The rear opening of a robot's elbow is closed by a cast aluminium cover. The joint between them must keep out dust and splashed water to IP54, and the cover is taken off for service.

- The cover's rim has an outline of 82 × 157 mm, with 10 mm corner radii. The elbow's face reaches at least as far; its lower half stands out by 2 mm at the sides and 3 to 4 mm below.
- The cover's rim is about 3.8 mm wide. From the cover's edge, the elbow's face reaches 3.7 to 4.5 mm inward in the upper half, but only 2.5 mm at the sides of the lower half and 0.6 to 1.4 mm along the lower edge. Both faces are milled flat.
- Four M3 screws stand in the corners, each 5.5 mm from the two nearest edges, so 71 and 146 mm apart.
- With the screws tight, a gap of 0.8 mm is left for the seal.
- Nothing may show outside the rim.
- Traces of grease and oil, damp halls.
- 400 a year.

A flat sheet gasket suits two milled faces, and NBR stands the grease. Sheet of 1 mm, closed to 0.8 mm, is squeezed by a fifth. That lets a cover held only at its corners seal along the 146 mm between screws.

The outer edge lies 1 mm inside the rim. The inner edge lies 4 mm in, which makes a band 3 mm wide and covers 2.8 mm of the cover's rim.

Rubber keeps its volume, so the squeezed band grows to 3 / 0.8 = 3.75 mm, and its outer edge ends some 0.6 mm inside the rim. From only 0.3 mm inside, it would bulge some 0.15 mm past the rim and show.

The joint reaches IP54 only with a lip on the elbow. Without it, the elbow backs only 1.5 mm of the band at the sides of its lower half, and nothing at the middle of the lower edge. The elbow's designer is asked for a lip in the opening there, which reaches 4 mm in from the cover's edge. The lip then stands 2.5 mm in the way of the cutters that face the pads of the two cable brackets inside, so these pads must be cast to size, and only drilled and tapped, with slim tools. It would also stop the tap for the earth screw inside, which stands 5.5 mm in from the cover's edge, so that screw's boss must move 3 mm further in. The brackets are lifted at least 3 mm over the lip as they go in, and the rear one's screws 1 mm.

The screw holes would break through the band's inner edge. At each corner it therefore widens into a pad of 5 mm radius round a 3.4 mm hole, which seals round the screw and keeps the gasket in place while the cover is fitted. Toward the corner only 0.9 mm of rubber is left outside the hole. That is enough to hold so light a gasket, and the seal lies on the hole's inner side.

All edges can be cut in one stroke of a steel-rule die with thin-walled punches for the holes, a cheap tool that 400 pieces a year repay.

The model, in build123d:

```python
"""Elbow gasket."""

import math
from collections import namedtuple
from build123d import *

CLEARANCE = {2.5: 2.9, 3: 3.4, 4: 4.5, 5: 5.5, 6: 6.6, 8: 9, 10: 11}


def normals(rim):
    return [math.atan2(b[1] - a[1], b[0] - a[0]) - math.acos((a[2] - b[2]) / math.dist(a[:2], b[:2])) for a, b in zip(rim, [*rim[1:], rim[0]])]


def corner(x, y, r):
    return x, y, 0, r


def chain(*rim):
    """An anticlockwise outline of tangents and arcs, through circles (x, y, r) and rounded corners; r < 0 is a hollow."""
    ways, circles = normals(rim), []
    for k, (x, y, r, *blend) in enumerate(rim):
        if blend:
            turn = (ways[k] - ways[k - 1] + math.pi) % math.tau - math.pi
            r, middle = math.copysign(blend[0], turn), ways[k - 1] + turn / 2
            x, y = x - r * math.cos(middle) / math.cos(turn / 2), y - r * math.sin(middle) / math.cos(turn / 2)
        circles.append((x, y, r))
    return circles


def rounded(x0, x1, y0, y1, r):
    return chain(corner(x1, y1, r), corner(x0, y1, r), corner(x0, y0, r), corner(x1, y0, r))


def arcs(rim, inset=0, least=3):
    """The arcs (x, y, r, from, to) of a chain that is moved inward by inset; corners keep the least radius."""
    ways, found = normals(rim), []
    for k, (x, y, r) in enumerate(rim):
        start = ways[k - 1]
        sweep = (ways[k] - start) % math.tau - (r < 0) * math.tau
        radius = max(r - inset, min(least, r)) if r > 0 else r - inset
        back = (radius - r + inset) / math.cos(sweep / 2) if radius > r - inset else 0
        found.append((x - back * math.cos(start + sweep / 2), y - back * math.sin(start + sweep / 2), radius, start, start + sweep))
    return found


def outline(rim, inset=0, least=3):
    bows = [[Vector(x + r * math.cos(t), y + r * math.sin(t)) for t in (a, (a + b) / 2, b)] for x, y, r, a, b in arcs(rim, inset, least)]
    edges = []
    for bow, following in zip(bows, [*bows[1:], bows[0]]):
        edges += [Edge.make_three_point_arc(*bow), Edge.make_line(bow[2], following[0])]
    return Wire(edges)


GASKET = 1
ELBOW_BACK = -74
ELBOW_HALF = 41
ELBOW_RIM = rounded(-ELBOW_HALF, ELBOW_HALF, -93, 64, 10)
Cover = namedtuple("Cover", "rim crown seam height full screw notch lug points")
ELBOW_COVER = Cover(ELBOW_RIM, rounded(-6, 6, -48, 20, 4), -ELBOW_BACK, 28, 2.4, 3, 8, 5, [(k * 35.5, z) for k in (1, -1) for z in (58.5, -87.5)])
rim = ELBOW_RIM
points = ELBOW_COVER.points
screw = ELBOW_COVER.screw
width = 4

with BuildPart() as sheet:
    with BuildSketch():
        add(Face(outline(rim, 0.2)))
        add(Face(outline(rim, width)), mode=Mode.SUBTRACT)
        with Locations(*points):
            Circle(screw + 2)
        add(Face(outline(rim, 1)), mode=Mode.INTERSECT)  # leaves room for the squeezed rubber inside the rim
        with Locations(*points):
            Circle(CLEARANCE[screw] / 2, mode=Mode.SUBTRACT)
    extrude(amount=GASKET)

result = sheet.part
```
